- A turning station's drive column stands on this part, which ties it to the bed.
- Datum: the column's centre, on top of the bed; y along the bed.
- Bed: two cross ties of 70 mm square tube, 540 mm long, covering y −120 to −50 and y 60 to 130.
- Column: a welded box, 284 mm wide and 200 mm deep, with a 6 mm wall, welded on top.
- Tread plate: 4 mm thick, on top of the bed, notched round this part with 1 mm of play at its sides and back; the front is open.
- An encoder cable drops through at x 0, y −10 into the bed.
- Load: the drive's torque about the bed's long axis, 412 N m steady and 1,030 at peak, besides the weight of the head and half of a 350 kg frame with its work.
- Shop floor, with spatter; 240 a year.

The torque tries to tip the column sideways: 1,030 N m over a width of 284 mm is a couple of 3.6 kN, up on one side and down on the other. I want that in both ties, not in one.

A plate of 304 by 230 mm does it. It laps the front tie by 65 mm and the rear one by 55. The column's front and back walls both stand above a tie, and only the side walls bridge the gap of 110 mm. Around the column the plate leaves 10 mm at the sides and 15 mm at front and back for the weld.

It is S235, 12 mm thick, laser-cut, welded to ties and column and painted with them. The tread plate leaves no room for a fillet at its sides and back, so the seams to the ties run underneath, on both sides of the gap, and are laid with the bed turned over. A 60 mm hole lets the cable through with room to spare. Nothing is machined.

CAD program (build123d, mm):

```python
"""Column foot."""

from types import SimpleNamespace as Sizes
from build123d import *

DUCT_Y = -1150
COLUMN = Sizes(width=284, depth=200, thick=6, front=-1240, top=616, port=50, port_z=155, lead=10)
COLUMN_FOOT = Sizes(width=304, depth=230, thick=12, corner=4, hole=60, gap=1, y=COLUMN.front + COLUMN.depth / 2)  # leads the drive's torque into two ties
ADD = Mode.ADD
CUT = Mode.SUBTRACT
XY, MIDDLE = Plane.XY, [(0, 0)]


def spots(plane, points):
    return [plane.location * Pos(x, y) for x, y in points]


def rod(plane, d, z0, z1, points=MIDDLE, mode=ADD):
    with Locations(*spots(plane.offset((z0 + z1) / 2), points)):
        Cylinder(d / 2, abs(z1 - z0), mode=mode)


def outline(points, radius=0):
    with BuildSketch(mode=Mode.PRIVATE) as shape:
        area = sum(a[0] * b[1] - b[0] * a[1] for a, b in zip(points, points[1:] + points[:1]))
        Polygon(*(points if area > 0 else points[::-1]), align=None)
        if radius:
            fillet(shape.vertices(), radius)
    return shape.sketch.face()


def oblong(width, height, radius=0, x=0, y=0):
    return outline([(x + i * width / 2, y + j * height / 2) for i, j in ((-1, -1), (1, -1), (1, 1), (-1, 1))], radius)


def prism(shape, z0, z1, plane=XY, mode=ADD, taper=0):
    """An outline at z0, drawn to z1."""
    face = plane.offset(z0) * (shape if (shape.normal_at().Z > 0) == (z1 > z0) else -shape)
    extrude(face, abs(z1 - z0), taper=taper, mode=mode)


f = COLUMN_FOOT
with BuildPart() as foot:
    prism(oblong(f.width, f.depth, f.corner), 0, f.thick)
    rod(XY, f.hole, 0, f.thick, [(0, DUCT_Y - f.y)], CUT)

result = foot.part
```
